A belt-driven machine's motor is bolted by its flange to a sliding plate. To tension the belts, a fitter slackens four M12 bolts, but can only reach their heads; whatever holds the threads behind the flange must not turn.

- Datum: motor axis, rear face of the flange.
- Flange: 250 across, with four 14.5 holes on a 215 circle, at 45° to the vertical.
- Behind it, the motor's neck is 160 across for 24 mm and then widens.
- The bolts stand 15 mm out of the flange. On their way to it they pass through upright slots in the machine's frame, 12.4 wide, along which the sliding plate moves.
- The belts pull with 600 N along the slide. Count on friction alone to hold it: at 0.15, that takes 4 kN of clamping, or 1 kN a bolt at least.
- Two such parts serve each machine: 3,000 a year.

Joining two threads in one piece stops both from turning, with no second spanner and no welding to a bought motor. The plate is an arc 26 wide along the 107.5 radius, from one bolt to the next. Its inner edge, at 94.5, clears the neck by 14.5; its outer edge, at 120.5, stays within the flange.

It is S235, 12.7 thick. That gives more thread than a standard M12 nut, which is 10.8 high, and the 15 mm of bolt goes right through. The outline is laser-cut with round ends. The two holes are then drilled and tapped in a jig, because their spacing has to match the frame's slots, which leave each bolt only 0.4 of play, and the plate is zinc-plated.

CAD program (CadQuery, mm):

```python
"""Motor nut plate. Takes two bolts behind the motor's flange, so that one spanner slackens the slide from the belts' side."""

from math import cos, radians, sin
import cadquery as cq


def polar(r, angle):
    return r * cos(radians(angle)), r * sin(radians(angle))


MOTOR_PCD = 215
MOTOR_HOLES = [polar(MOTOR_PCD / 2, a) for a in range(45, 360, 90)]
NUT_PLATE_W, NUT_PLATE_T = 26, 12.7

outer = (MOTOR_PCD + NUT_PLATE_W) / 2
inner = (MOTOR_PCD - NUT_PLATE_W) / 2

plate = (
    cq.Workplane("XY")
    .moveTo(*polar(outer, 45))
    .threePointArc((0, outer), polar(outer, 135))
    .tangentArcPoint(polar(inner, 135), relative=False)
    .threePointArc((0, inner), polar(inner, 45))
    .tangentArcPoint(polar(outer, 45), relative=False)
    .close()
    .extrude(NUT_PLATE_T)
    .faces(">Z")
    .workplane(origin=(0, 0, 0))
    .pushPoints(MOTOR_HOLES[:2])
    .hole(12)
)

result = plate
```
